On a drilling rig's boom, a bracket tilts in a fork on a 50 mm pin (49.9 mm ground), and this bearing lines each of the bracket's two eyes. The eye is a 25.4 mm plate bored 62 mm. Its outer face stands 5.5 mm from the fork, and about 1 mm of that must stay free as play. Grease arrives through a 5 mm way at mid-thickness of the eye, at no fixed angle to the bearing.

Motion is slow, at most 10°/s over 180°, in grit and water. Drilling loads each bearing with 105 kN in the usual position and up to 190 kN near one end of the travel. Fitters must be able to replace it; 240 are needed a year.

Slow turning under high load with dirty grease calls for phosphor bronze, turned from bar. The outside is 62.06 mm for a press fit, and the bore is 50.1 mm to allow for closing in. A 4.5 mm flange, 82 mm across, keeps the steel faces apart and leaves 1 mm of play.

Grease may arrive at any angle, so an 8 mm wide groove runs round the outside. One 5 mm hole leads to a matching groove in the bore. Both grooves are 1 mm deep in a 6 mm wall.

The bore runs through the flange too, so 21.5 mm of length bears beside the groove. At 105 kN that is 105,000 / (50 × 21.5) = 98 MPa. Greased phosphor bronze takes about 120 MPa at rest but only some 40 MPa while it turns, so this is acceptable only with the bracket held still: it must not be tilted while the drill is pressed against the rock. At 190 kN it is 177 MPa, too much even at rest. Near that end feed force must be reduced to 55%, which brings the load back to 105 kN, and wear there is to be tested. A 1 mm chamfer starts the bush into its eye.

The part in build123d (millimetres):

```python
"""Tilt bush."""

from math import acos, degrees
from build123d import *

PLAY = 0.1
TIGHT = 0.06
TILT_PIN = 50
GREASE_WAY = 5
TILT_SEAT = 62
TILT_FLANGE = 4.5


def turned(point, angle):
    return Vector(*point).rotate(Axis.Z, angle)


def holes(diameter, *places, mode=Mode.SUBTRACT):
    with Locations(*(places or [(0, 0)])):
        Circle(diameter / 2, mode=mode)


def discs(diameter, *places):
    holes(diameter, *places, mode=Mode.ADD)


def windows(width, height, radius, *places, mode=Mode.SUBTRACT):
    with Locations(*(places or [(0, 0)])):
        RectangleRounded(width, height, radius, mode=mode) if radius else Rectangle(width, height, mode=mode)


def outline(*nodes, mode=Mode.ADD):
    """A closed outline, anticlockwise, through corners (x, y) and round eyes (x, y, radius)."""
    nodes = [(Vector(*n[:2]), n[2] if len(n) > 2 else 0) for n in nodes]
    sides, edges = [], []
    for (a, ra), (b, rb) in zip(nodes, nodes[1:] + nodes[:1]):
        out = turned((b - a).normalized(), -degrees(acos((ra - rb) / (b - a).length)))
        sides.append((a + out * ra, b + out * rb))
    for (a, b), (c, _) in zip(sides, sides[1:] + sides[:1]):
        edges.append(Edge.make_line(a, b))
        if (c - b).length > 1e-6:
            edges.append(Edge.make_tangent_arc(b, b - a, c))
    add(Face(Wire(edges)), mode=mode)


bore = TILT_PIN
seat = TILT_SEAT
length = 25
flange = TILT_FLANGE

inside, radius = (bore + PLAY) / 2, (seat + max(TIGHT, 0.00045 * seat)) / 2
with BuildPart() as p:
    with BuildSketch(Plane.XZ):
        outline((inside, -flange), (seat / 2 + 10, -flange), (seat / 2 + 10, 0), (radius, 0), (radius, length - 1), (radius - 1, length), (inside, length))
        windows(2, 8, 0, (inside, length / 2), (radius, length / 2))
    revolve(axis=Axis.Z)
    with BuildSketch(Plane.XZ):
        discs(GREASE_WAY, (0, length / 2))
    extrude(amount=seat, mode=Mode.SUBTRACT)

result = p.part
```
